On top of a tracked washing robot, a rear deck carries the hose's swivel. It stands on a leg at its back and on two slim posts in front. A front deck stands on its own leg. Something has to tie the two together so that the posts don't sway when the hose pulls.

- Four M5 screws hold it, at the corners of a rectangle 225 mm long (front to rear) and 222 mm wide. All four seats are level.
- The rear pair goes into the posts, through the rear deck; the front pair through the front deck into nuts.
- Each seat is a strip or lug 28 to 30 mm wide.
- The hose pulls with 50 N, in any level direction, at the swivel. This stands midway between the posts and 37 mm behind them.
- A control box with a strap over it lies 23 mm below the seats. A boom sweeps round 36 mm above them.
- It lives outdoors in spray, and 100 are needed a year.

Sway would turn the rectangle of screws into a parallelogram, and diagonals resist that directly. The part is therefore a flat X with a hole at each tip. Two side bars would only hinge on their screws, and a full plate would add weight and hide the box below.

The arms are 28 mm wide, as wide as the narrower seats, with round ends about the 5.5 mm holes. In 3 mm 5052 sheet each arm keeps 68 mm² of section beside its hole. If one arm took a sideways pull of 50 N alone, it would carry 71 N at its 45 degrees, or 1 MPa. As the swivel stands behind the posts, that pull also bends the arms. Even with no help from the rear leg, 50 N at 150 mm from the middle of the X is 7.5 N m, which two arms share at 9.4 MPa. 5052-H32 yields at some 190 MPa, so strength decides nothing and common sheet will do. Radii of 8 mm ease the four inner corners where the arms meet.

Being flat, it fits easily between box and boom. It is laser-cut in one pass without bends, then powder-coated against the weather.

CAD program (CadQuery, mm):

```python
"""Cross brace."""

import math

import cadquery as cq

SHEET = 3.04
CLEAR = {3: 3.4, 4: 4.5, 5: 5.5, 6: 6.6, 8: 9, 12: 13}
BRACE_X, BRACE_Y, BRACE_W = (-58, 167), 111, 28

span = BRACE_X[1] - BRACE_X[0]
length = 2 * math.hypot(span / 2, BRACE_Y) + BRACE_W
angle = math.degrees(math.atan2(BRACE_Y, span / 2))

brace = (
    cq.Workplane("XY")
    .slot2D(length, BRACE_W, angle)
    .extrude(SHEET)
    .union(cq.Workplane("XY").slot2D(length, BRACE_W, -angle).extrude(SHEET))
)

# the four inner corners where the arms cross
brace = (
    brace.edges("|Z")
    .edges(cq.selectors.BoxSelector((-BRACE_W, -BRACE_W, -1), (BRACE_W, BRACE_W, SHEET + 1)))
    .fillet(8)
)

result = (
    brace.faces(">Z")
    .workplane(origin=(0, 0, 0))
    .rarray(span, 2 * BRACE_Y, 2, 2)
    .hole(CLEAR[5])
)
```
